We need 60 of these a year: the housing for the driven-end bearing and seal of an underwater auger. Positions run along the auger's axis from the face of the chain case, outward into the case.

The case has a 52 mm seat, 9.2 mm deep, with a 36 mm hole behind it, and four M5 threads on a 66 mm circle. Inward of the face, a pad bored to 82 mm centres the whole assembly.

You hold a 6004 bearing (20 × 42 × 12 mm) from −3 to +9 mm, running in the case's oil. The seat of a face seal, a rubber cup 39.4 mm across and 7 mm long, lies from −13.5 to −6.5 mm. The shaft is 24 mm there, and the seal's sprung head, 37 mm across, turns with it from −25.5 to −13.5 mm. The auger's end is a turning sleeve of 54 mm bore that reaches to −8 mm; gritty water at 3 bar stands inside it.

The bearing takes up to 2.7 kN across the axis.

Three diameters must share one axis: the spigot in the case, the bearing seat and the flange that centres in the pad. So it is turned from 316, with spigot, flange and bearing seat cut in one chucking.

The spigot is 51.95 × 9 mm and carries an O-ring groove, which keeps water out of the oil. The bearing sits in a 42.02 mm bore, 12 mm deep; the case's 36 mm hole then holds its outer ring in. At 2.7 kN the bore sees 2,700/(42 × 12) = 5.4 MPa.

The flange is 81.95 mm across and 7 mm thick, with countersunk M5 holes so that no head stands toward the auger.

Ahead of it a nose, 52 mm across and 18 mm long, reaches into the turning sleeve. The gap of 1 mm all round, and 1 mm at the sleeve's end, keeps coarse grit from the seal. The seal's cup is squeezed into a 39 mm bore against a shoulder with a 30 mm hole.

The model, in build123d:

```python
"""Bearing housing. A face seal sits in its nose, and the bearing runs in oil behind it.

z = 0 is the nose's end, 25 mm inward of the chain case's face; z runs outward, toward the case.
"""

import math
from build123d import *

T5 = 4.76
T10 = 9.53
CLEAR = {3: 3.4, 4: 4.5, 5: 5.5, 6: 6.6, 8: 9, 10: 11}
LEFT, RIGHT = 1, -1
SIDES = (LEFT, RIGHT)
SPIGOT = 81.95
SPIGOT_LONG = 9
RING_CORD = 2.5
RING_GROOVE = 3.15
RING_FROM = 3
BOX_Z = 158
BOX_SIZE = (280, 210)
BOX_WALL = 40
BOX_R = 6
FLOOR_TOP = BOX_Z + T10
PORT_Y, PORT_Z = [31 * (k - 2.5) for k in range(6)], 188
PORT_BORE, PORT_SEAT, PORT_SUNK, PORT_EDGE = 16.27, 27, 0.6, 0.3
DRIVE_BORE = 82
BEARING_PCD, BEARING_FLANGE, BEARING_NOSE = 66, 7, 18
CHAIN_SEATS = (82, 52)
CORNERS = 132
SEAL_ROOM = [(39, 18.5), (30, 2.5)]
BEARING_HOUSING_STEPS = [(52, BEARING_NOSE), (DRIVE_BORE - 0.05, BEARING_FLANGE), (51.95, SPIGOT_LONG)], SEAL_ROOM + [(36, 1), (42.02, 12)]


def steps_outline(outside, inside, edge=0.5):
    """The half section (r, z) of a turned piece, with a chamfer on each outer corner."""
    def wall(steps):
        ends = [sum(length for _, length in steps[:k]) for k in range(len(steps) + 1)]
        return [(d / 2, z) for k, (d, _) in enumerate(steps) for z in ends[k:k + 2]]

    outer, inner = wall(outside), wall(inside)
    if not inner or outer[-1][1] - inner[-1][1] > 0.01:
        inner += [(0, inner[-1][1] if inner else 0), (0, outer[-1][1])]
    corners, points = [Vector(p) for p in outer + inner[::-1]], []
    for a, b, c in zip(corners[-1:] + corners, corners, corners[1:] + corners[:1]):
        size = min(edge, (a - b).length, (c - b).length)
        if b.X and b.X < CORNERS / 2 and (b - a).cross(c - b).Z > 0 and size > 0.1:
            points += [b + (a - b).normalized() * size, b + (c - b).normalized() * size]
        else:
            points.append(b)
    points = [(round(p.X, 4), round(p.Y, 4)) for p in points]
    return [p for p, q in zip(points, points[1:] + points[:1]) if p != q]


def length_of(steps):
    return sum(length for _, length in steps[0])


def half_section(points):
    return Plane.XZ * Face(Wire.make_polygon(points))


def turn(steps, edge=0.5):
    revolve(half_section(steps_outline(*steps, edge)), Axis.Z)


def groove(z, width, root, beyond):
    """An O-ring groove from z, between the diameters root and beyond."""
    revolve(half_section([(root / 2, z), (beyond / 2, z), (beyond / 2, z + width), (root / 2, z + width)]), Axis.Z, mode=Mode.SUBTRACT)


def sink(places, *wall):
    """A hole at each place, going down its z: wall is (diameter, depth) from the mouth on."""
    points = [(0, 0), *((d / 2, -depth) for d, depth in wall)] + [(0, -wall[-1][1])] * bool(wall[-1][0])
    with Locations(*places):
        add(Solid.revolve(half_section(points), 360, Axis.Z), mode=Mode.SUBTRACT)


def countersunk(places, m, depth):
    head = 2.24 * m + 0.2  # ISO 10642
    sink(places, (head, 0), (CLEAR[m], (head - CLEAR[m]) / 2), (CLEAR[m], depth))


def under(points, z=0):
    return [Pos(x, y, z) * Rot(180, 0, 0) for x, y in points]


def circle_of(pcd, count=4, start=0, centre=(0, 0)):
    turns = [math.radians(start + 360 * k / count) for k in range(count)]
    return [(centre[0] + pcd / 2 * math.cos(a), centre[1] + pcd / 2 * math.sin(a)) for a in turns]


def at(point, z_dir, x_dir=(1, 0, 0)):
    return Plane(point, x_dir, z_dir).location


def forward(x, y=0, z=0):
    return at((x, y, z), (1, 0, 0), (0, 1, 0))


def panel(corners, facing, rounded=None):
    """A flat panel of sheet through corners on its outer face; rounded gives radii by corner number."""
    face = Face(Wire.make_polygon(corners))
    for k, radius in (rounded or {}).items():
        face = face.fillet_2d(radius, [face.vertices().sort_by_distance(corners[k])[0]])
    return face if face.normal_at().dot(Vector(facing)) > 0 else -face


def break_free_edges(slab, normal, folds, size):
    """A chamfer round a panel, on both faces, but for the edges on its folds, each a point and a direction."""
    folded = lambda e: any(abs((e @ 0.5 - point).dot(along.cross(normal))) < 1e-3 for point, along in folds)
    free = [e for e in slab.faces().filter_by(Plane((0, 0, 0), z_dir=normal)).edges() if not folded(e)]
    return slab.chamfer(size, None, free) if size and free else slab


def fold(thick, panels, bends, edge=0):
    """Sheet metal from its panels. Each bend is (panel, panel, inside radius, a point on their sharp corner)."""
    panels, lines, folds = list(panels), [], [[] for _ in panels]
    normals = [p.normal_at() for p in panels]
    for i, j, radius, corner in bends:
        corner, along = Vector(corner), normals[i].cross(normals[j]).normalized()
        angle = normals[i].get_angle(normals[j])
        ridge = (panels[j].center() - corner).dot(normals[i]) < 0
        skin = radius + thick * ridge
        setback, tangents = skin * math.tan(math.radians(angle / 2)), []
        for k in (i, j):
            across = along.cross(normals[k])
            across *= math.copysign(1, across.dot(panels[k].center() - corner))
            tangents.append(corner + across * setback)
            folds[k].append((tangents[-1], along))
            panels[k] = panels[k].split(Plane(tangents[-1], z_dir=across), Keep.TOP).faces()[0]
        lines.append((i, j, along, angle, tangents, tangents[0] + normals[i] * (-skin if ridge else skin)))
    solids = [break_free_edges(Solid.extrude(p, n * -thick), n, folds[k], edge) for k, (p, n) in enumerate(zip(panels, normals))]
    for i, j, along, angle, tangents, centre in lines:
        spans = [[(Vector(v) - t).dot(along) for v in panels[k].vertices() if (Vector(v) - t).cross(along).length < 1e-4] for k, t in zip((i, j), tangents)]
        a, b = (tangents[0] + along * s for s in (max(map(min, spans)), min(map(max, spans))))
        section = Face(Wire.make_polygon([a, b, b - normals[i] * thick, a - normals[i] * thick]))
        solids.append(Solid.revolve(section.chamfer_2d(edge, edge, section.vertices()) if edge else section, angle, Axis(centre, along)))
    add(solids[0].fuse(*solids[1:]))


def ring_root(spigot=SPIGOT):
    return round(spigot) - 2 * 0.8 * RING_CORD


def ring_groove(z, spigot=SPIGOT):
    groove(z, RING_GROOVE, ring_root(spigot), spigot + 2)


def make_housing_wall():
    """Half of the wall of the crawler's electronics housing: one end, with six connector ports, and half of each side.

    The bearing housing doesn't use it.
    """
    x, y = (v / 2 for v in BOX_SIZE)
    upright = lambda a, b, facing: panel([(*a, 0), (*b, 0), (*b, BOX_WALL), (*a, BOX_WALL)], facing)
    with BuildPart() as wall:
        fold(T5, [upright((x, -y), (x, y), (1, 0, 0)), *(upright((x, s * y), (0, s * y), (0, s, 0)) for s in SIDES)],
             [(0, 1, BOX_R, (x, y, 0)), (0, 2, BOX_R, (x, -y, 0))])
        sink([forward(x, port, PORT_Z - FLOOR_TOP) for port in PORT_Y], (PORT_SEAT, 0), (PORT_SEAT, PORT_SUNK),
             (PORT_BORE + 2 * PORT_EDGE, PORT_SUNK), (PORT_BORE, PORT_SUNK + PORT_EDGE), (PORT_BORE, T5))
    return wall.part


wall = make_housing_wall()

with BuildPart() as housing:
    turn(BEARING_HOUSING_STEPS)
    ring_groove(length_of(BEARING_HOUSING_STEPS) - RING_FROM - RING_GROOVE, CHAIN_SEATS[1])
    countersunk(under(circle_of(BEARING_PCD, 4, 45), BEARING_NOSE), 5, BEARING_FLANGE)

result = housing.part
```
